- Takes a servo's torque to a belt pulley. The servo, with a hub on its horn, is lowered onto the standing shaft.
- All heights start at the underside of the lower bearing, which is 4 × 9 × 4 mm, with an inner ring 5.6 mm across, and fills 0 to 4 mm.
- Pulley: 6 mm bore, hub from 12.6 to 19.4 mm, M3 set screw at 16 mm; belt's middle at 26.4 mm.
- Servo hub: 6 mm bore from 34 to 38.5 mm, neck 11 mm across, with a slot 2.1 mm wide across its lower end from 34 to 37 mm.
- The horn's boss ends at 39 mm and must not be touched. The horn is rated for 30 N of side load.
- 0.6 N m at most, with 62 N of side pull from the belt.
- Two a year.

The servo must drop on without a tool reaching its hub, so the torque passes through the hub's slot. A 2 mm pin pressed across the shaft at 41.5 mm sits in it. If the hub's bore alone steadied the top, it would pass 62 × 24.4 / 34.3 = 44 N to the horn, 14 N over its rating. So a second bearing, 6 × 13 × 5 mm, sits on the shaft from 34.5 to 39.5 mm and takes 62 × 24.4 / 35 = 43 N into the servo's mount. The mount's designer is asked to raise the servo by 6 mm to make room: its hub then reaches from 40 to 44.5 mm, with the slot up to 43 mm, and the horn's boss ends at 45 mm. The shaft must not be made before that is agreed: with the boss at 39 mm, it would run 44.5 − 39 = 5.5 mm into it. The pin can't pass through the bearing, so the bearing is glued onto the shaft before the pin is pressed in. Its 13 mm seat then slips over both from above. The mount's designer is asked for that seat too, in a holder under the servo that slides with it when the belt is tightened. It must lie within 0.05 mm of the horn's axis, as the pin has that much play to each side in the slot. The hub's designer is asked to open its bore to 6.2 mm, so that it only turns the shaft.

The body is 5.98 mm, to slip into pulley, upper bearing and hub. At 0.6 N m the solid section sees 16 × 600 / (π × 5.98³) = 14 MPa. The side pull bends it with 62 × 24.4 × 10.6 / 35 = 460 N mm, or 22 MPa. That leaves ample room for the cross hole in stainless 303.

The lower journal is 3.98 mm and slides into its bearing. A 7 mm shoulder up to 12.6 mm carries the pulley at its height. It is 1.4 mm wider than the bearing's inner ring and would rub on the still shield, so its lowest 0.5 mm, from 4 to 4.5 mm, is turned down to a 5.4 mm foot that stands on the ring alone. The shaft ends at 44.5 mm, 0.5 mm short of the raised horn's boss, so the servo never presses on it endwise.

It is turned from bar against a centre in its top. The set screw's flat is milled, and the pin's hole is drilled and reamed.

CAD program (CadQuery, mm):

```python
"""Drive shaft. It stands on its lower bearing, an upper one carries its top, and the hub on the servo's horn turns it."""

import math
import cadquery as cq

LEAD_IN = 0.3
BEARINGS = {684: (4, 9, 4, 5.6), 695: (5, 13, 4, 7.6), 686: (6, 13, 5, 8.2)}  # bore, outside, width, inner ring
BOX_Z = 117
FLOOR_T, SEAT_T, ROOM_T, LID_T = 3, 5, 6, 6
ROOM_Z = FLOOR_T + SEAT_T
UPPER_SEAT_Z = ROOM_Z + ROOM_T
LID_Z = UPPER_SEAT_Z + SEAT_T
BOX_H = LID_Z + LID_T
FLAT_DEPTH = 0.5
FLAT_L = 6
SHAFT_PLAY = 0.02
HORN_H = 3.5
HORN_PILOT_H = 1.5
GUIDE_H = 28
BRACKET_T = 4
BRACKET_Z = BOX_Z + BOX_H
BEAM_T = 8
BEAM_GAP = 24
LOWER_Z = BRACKET_Z + BRACKET_T + GUIDE_H
UPPER_Z = LOWER_Z + BEAM_T + BEAM_GAP
TOP_Z = UPPER_Z + BEAM_T
HUB_L = 6.8
PULLEY_BORE = 6
PULLEY_Z = LOWER_Z + BEAM_T + 0.6
SHOULDER_D = 7
FOOT_D = 5.4  # under the shoulder; it stands on the bearing's inner ring, clear of the shield
FOOT_H = 0.5
DRIVE_HUB_L = 6.5
SERVO_LIFT = 6  # of the servo and its hub over the beam, to make room for the upper bearing
DRIVE_PIN_D = 2
DRIVE_PIN_GRIP = 0.02
DOG_SLOT_DEPTH = 3
DRIVE_FLOAT = 0.5  # of the drive shaft, between its bearing and the horn's boss
CENTRE_DEPTH = 1.2  # centre hole in a shaft's end
CENTRE_R = CENTRE_DEPTH * math.tan(math.radians(30))

DRIVE_SHAFT_Z = LOWER_Z - BEARINGS[684][2]
DRIVE_SHAFT_L = TOP_Z + SERVO_LIFT - HORN_H - HORN_PILOT_H - DRIVE_FLOAT - DRIVE_SHAFT_Z
DRIVE_SEAT_Z = PULLEY_Z - DRIVE_SHAFT_Z
DRIVE_FLAT_Z = DRIVE_SEAT_Z + HUB_L / 2
DRIVE_PIN_Z = TOP_Z + SERVO_LIFT - HORN_H - DRIVE_HUB_L + DOG_SLOT_DEPTH / 2 - DRIVE_SHAFT_Z

bore, _, width, _ = BEARINGS[684]
shaft = (
    cq.Workplane("XY")
    .circle((bore - SHAFT_PLAY) / 2)
    .extrude(width)
    .faces(">Z")
    .workplane()
    .circle(FOOT_D / 2)
    .extrude(FOOT_H)
    .faces(">Z")
    .workplane()
    .circle(SHOULDER_D / 2)
    .extrude(DRIVE_SEAT_Z - width - FOOT_H)
    .faces(">Z")
    .workplane()
    .circle((PULLEY_BORE - SHAFT_PLAY) / 2)
    .extrude(DRIVE_SHAFT_L - DRIVE_SEAT_Z)
    .faces("<Z or >Z")
    .edges()
    .chamfer(LEAD_IN)
)

centre = cq.Solid.makeCone(
    CENTRE_R, 0, CENTRE_DEPTH, pnt=cq.Vector(0, 0, DRIVE_SHAFT_L), dir=cq.Vector(0, 0, -1)
)
flat = (
    cq.Workplane("XY")
    .box(1, PULLEY_BORE, FLAT_L, centered=(False, True, True))
    .translate((PULLEY_BORE / 2 - FLAT_DEPTH, 0, DRIVE_FLAT_Z))
)
pin = (
    cq.Workplane("YZ", origin=(0, 0, DRIVE_PIN_Z))
    .circle((DRIVE_PIN_D - DRIVE_PIN_GRIP) / 2)
    .extrude(PULLEY_BORE, both=True)
)

result = shaft.cut(cq.Workplane(obj=centre)).cut(flat).cut(pin)
```
